- Screens the line end of an arc chamber in a 1000 V DC breaker, and lets out the gas of a fault of up to 20 kA.
- Stands on a copper conductor, the datum for heights. An insulating cap lies on it at 46.4 mm.
- The chamber is 32.7 mm wide at the datum and 33.5 mm at the cap. Between the side cheeks and the end wall there are 2.0 mm.
- The end wall has a window over the full height, 23.1 mm wide at the bottom and 24 mm at the top. A live terminal lies beyond it.
- Steel splitter plates end 5.6 mm inside the cheeks' ends. The stack reaches 44 mm above the datum.
- The gas has one other way out, a slot of about 240 mm² toward the mechanism. Most of it should leave here.
- Arc heat and hot metal particles strike the part.
- 60,000 a year.

The gas takes the easier way, so the openings here must outweigh the 240 mm² slot. Seven slots of 22 × 3 mm give 7 × 64 = 450 mm², nearly twice that.

They are 22 mm long because the window is 23.1 mm wide at its narrowest, so the wall masks none of them. At 6 mm pitch the webs are 3 mm, twice the sheet's thickness, which punches cleanly. The slots run from 3.7 to 42.7 mm above the conductor, behind most of the plate stack.

The plate is 32.2 mm wide and overlaps the end wall by about 4 mm on each side. Gas pressure pushes it against those strips, so it needs no fixing. At 1.5 mm thick it drops into the 2.0 mm space.

I chose vulcanised fibre because it insulates and gives off gas under an arc instead of melting. As a flat blank it needs only one press tool for 60,000 a year.

The model, in CadQuery:

```python
"""Vent plate. Stands between the cheeks and the chamber's end wall, with slots behind all but the lowest plates of the stack."""

import cadquery as cq

SEAM = 78
SEAT = 27
POCKET = 24
CHAMBER_W = 33.6
FIBRE_T = 1.5
COPPER_T = 2.5
PAD_TOP = SEAT + COPPER_T
CAP_T = 2
CAP_Y = SEAM - CAP_T - 0.1

height = CAP_Y - PAD_TOP
plate = (
    cq.Workplane("XY", origin=(0, height / 2, 0))
    .box(CHAMBER_W - 1.4, height, FIBRE_T)
    .edges("|Z")
    .fillet(1)
)
slots = (
    cq.Workplane("XY", origin=(0, height / 2, 0))
    .rarray(1, 6, 1, 7)
    .slot2D(POCKET - 2, 3)
    .extrude(FIBRE_T, both=True)
)

result = plate.cut(slots)
```
